- Closes the back of a belt drive housing: a guard that opens only with a tool, and keeps out chips and other bodies of 1 mm and more, to IP40.
- Datum: axis shaft centre in the joint face; x toward the motor, z away from the joint.
- It ends flush with the housing, which is 70 mm wide and runs from x -34.5 (crowned by 3.5 mm) to x 136 (flat), with a scallop 3 mm deep in each long side at x 48, radius 33 mm.
- M5 threads in the housing, 15 mm deep, at x -8 and 28, y ±28, and at x 127, y 0.
- Turning inside: flanges 42 mm across up to z 2.5, at x 0 and at x 96 ±1.25; rims 34.5 mm across up to z 3.5; hubs 30.5 mm across up to z 8.5; the belt round both pulleys, 39 mm across and up to z 1.
- Standing inside: an island from x 25 to 71, y ±10, up to z 2.5; a bracket from x -14 to 43, y ±14, up to z 25.5; four M4 screw tips up to z 2.1, at x 96 ±24.75, y ±24.75, sliding ±1.25 mm.
- Each of these screws has a square nut, 7 mm across flats, in a pocket open to the joint face. The cover shuts the pockets, so that no nut drops out.
- Height at most 35 mm. No load but handling. 1,000 a year.

The bracket is the tallest thing to cover, at 25.5 mm. One pocket 26 mm deep clears it by 0.5 mm, and a 2.5 mm back makes the cover 28.5 mm high.

It is milled from 6061-T6 bar and anodised to match the housing. A single oblong pocket with round ends suits the cutter. Its 44 mm width is a compromise: it leaves 1 mm beside the turning flanges and at least 1 mm of wall to the screw counterbores. The length of 142.5 mm keeps that 1 mm at the motor end too, with the motor pulled fully back.

Four shallow rooms, 7 mm across and 3.5 mm deep, take the M4 screw tips over their whole travel. The square nuts, 9.9 mm across corners, can't enter them.

Five M5 screws sit in counterbores 5.5 mm deep, so their heads don't stand out. The joint is flat metal without a gasket, so IP40 has to be proved by test. IP40 says nothing of finer dust, some of which such a joint can let in.

CAD program (build123d, mm):

```python
"""Cover."""

import math
from build123d import *

WIDTH, HEIGHT = 70, 170.5
COVER_T = 28.5
CENTRES = 96
AXIS_TO_TOP, CROWN, CORNER_R = 34.5, 3.5, 1
SCALLOP_X, SCALLOP_R, SCALLOP_DEPTH = CENTRES / 2, 33, 3
EDGE = 0.5
BOTTOM_X = HEIGHT - AXIS_TO_TOP
MOTOR_CIRCLE = 70
TRAVEL = 2.5
MOTOR_HALF = MOTOR_CIRCLE / 2 / math.sqrt(2)
COVER_POCKET_W, COVER_POCKET_DEPTH = 44, 26
TIP_ROOM_D, TIP_ROOM_DEPTH = 7, 3.5  # in the cover, for the tips of the motor screws
COVER_SCREW_Y, COVER_SCREW_XS, COVER_END_SCREW_X = 28, (-8, 28), BOTTOM_X - 9
COVER_HOLE_D, COVER_CBORE_D, COVER_CBORE_DEPTH = 5.5, 10, 5.5
MOTOR_SCREWS = [(CENTRES + i * MOTOR_HALF, j * MOTOR_HALF) for i in (-1, 1) for j in (-1, 1)]
COVER_SCREWS = [(x, j * COVER_SCREW_Y) for x in COVER_SCREW_XS for j in (-1, 1)] + [(COVER_END_SCREW_X, 0)]
ON_FLOOR = (Align.CENTER, Align.CENTER, Align.MIN)


def housing_outline():
    shoulder, half = CROWN - AXIS_TO_TOP, WIDTH / 2
    with BuildSketch() as outline:
        with BuildLine():
            Polyline((shoulder, -half), (BOTTOM_X, -half), (BOTTOM_X, half), (shoulder, half))
            ThreePointArc((shoulder, half), (-AXIS_TO_TOP, 0), (shoulder, -half))
        make_face()
        fillet(outline.vertices(), CORNER_R)
        with Locations([(SCALLOP_X, j * (half - SCALLOP_DEPTH + SCALLOP_R)) for j in (-1, 1)]):
            Circle(SCALLOP_R, mode=Mode.SUBTRACT)
    return outline.sketch


def slots(places, length, width):
    """Oblongs along the belt."""
    with BuildSketch() as oblongs:
        with Locations(places):
            SlotOverall(length, width)
    return oblongs.sketch


def cover_pocket():
    """Room for the belt, the ends of the pulleys and the bracket"""
    return slots([(CENTRES / 2, 0)], CENTRES + TRAVEL + COVER_POCKET_W, COVER_POCKET_W)


with BuildPart() as cover:
    extrude(housing_outline(), COVER_T)
    chamfer(cover.edges().filter_by(Plane.XY), EDGE)
    extrude(cover_pocket(), COVER_POCKET_DEPTH, mode=Mode.SUBTRACT)
    with Locations(MOTOR_SCREWS):
        Cylinder(TIP_ROOM_D / 2, TIP_ROOM_DEPTH, align=ON_FLOOR, mode=Mode.SUBTRACT)
    with Locations([(x, y, COVER_T) for x, y in COVER_SCREWS]):
        CounterBoreHole(COVER_HOLE_D / 2, COVER_CBORE_D / 2, COVER_CBORE_DEPTH)

result = cover.part
```
